- Rubbing bar on the flank of a mobile robot that drives between the legs of steel carts. If the two touch, the bar should slide along the leg and save the paint.
- Sits on a flat, upright cover of 2 mm painted steel.
- The cover has two 3.4 mm holes on a level line, 70 mm apart; the bar is centred on them. The cover's back is open to a screwdriver before assembly.
- Like bars sit in a row at 128 mm pitch and must not touch.
- No fastener may show or scratch on the outside.
- Replaced when worn. 900 a year.

Sliding against painted steel without marking it calls for a hard, slippery plastic, so I take white acetal. Extruded 8 mm sheet is sold ready to saw into strips, and a mould would gain nothing on so plain a shape.

Each piece is 100 mm long, 11 high and 8 thick, which leaves 28 mm to the next bar in the row. It stands 8 mm proud of the cover, so it touches before the paint does.

Both ends are sloped on the rubbing side, 7 mm deep over the last 12 mm. At a square end, a leg that comes close along the cover from beyond the row meets an 8 mm step, and catches instead of sliding. The slope is about 30 degrees, and it starts 38 mm from the middle, just clear of the screw holes. The 1 mm left at each tip is less than the 2 mm corner radius of the legs, so a leg rides up over it. The rubbing faces of two neighbours are 52 mm apart, but their slopes hold a 40 mm leg more than 3 mm off the paint. Both slopes are milled along the edges of a 100 mm strip, which is then sawn into bars.

Screws come from behind, through the cover. Two 2.3 mm pilot holes, 70 mm apart, take 2.9 x 8 tapping screws. After 2 mm of sheet, 6 mm of each screw is left for the plastic, so the holes are 6.4 mm deep at full diameter. They end about 0.9 mm short of the rubbing face, which stays unbroken.

The part in FreeCAD (millimetres):

```python
"""Rubbing bar, drawn lying on its back: z = 0 is the face against the cover, z points outward, and x runs along the row."""

import FreeCAD as App
import Part
from FreeCAD import Vector

TAPPING_PILOT = 2.3  # for 2.9 mm tapping screws
BAR_W = 11
BAR_H = 8
SHORT_BAR = 100
SHORT_BAR_SCREWS = (-35, 35)
END_SLOPE = (12, 7)  # length and depth; a leg slides up it from beyond the row


def blind_hole(x, d, depth):
    """Drill hole with a conical bottom, going up from z = 0."""
    hole = Part.makeCylinder(d / 2, depth, Vector(x, 0, 0))
    tip = Part.makeCone(d / 2, 0, 0.3 * d, Vector(x, 0, depth))
    return hole.fuse(tip)


def rubbing_bar(length, screws):
    end, start = length / 2, length / 2 - END_SLOPE[0]
    profile = [
        (-end, 0),
        (end, 0),
        (end, BAR_H - END_SLOPE[1]),
        (start, BAR_H),
        (-start, BAR_H),
        (-end, BAR_H - END_SLOPE[1]),
    ]
    points = [Vector(x, -BAR_W / 2, z) for x, z in profile]
    bar = Part.Face(Part.makePolygon(points + points[:1])).extrude(Vector(0, BAR_W, 0))
    return bar.cut([blind_hole(x, TAPPING_PILOT, 6.4) for x in screws])


result = rubbing_bar(SHORT_BAR, SHORT_BAR_SCREWS)
Part.show(result)
```
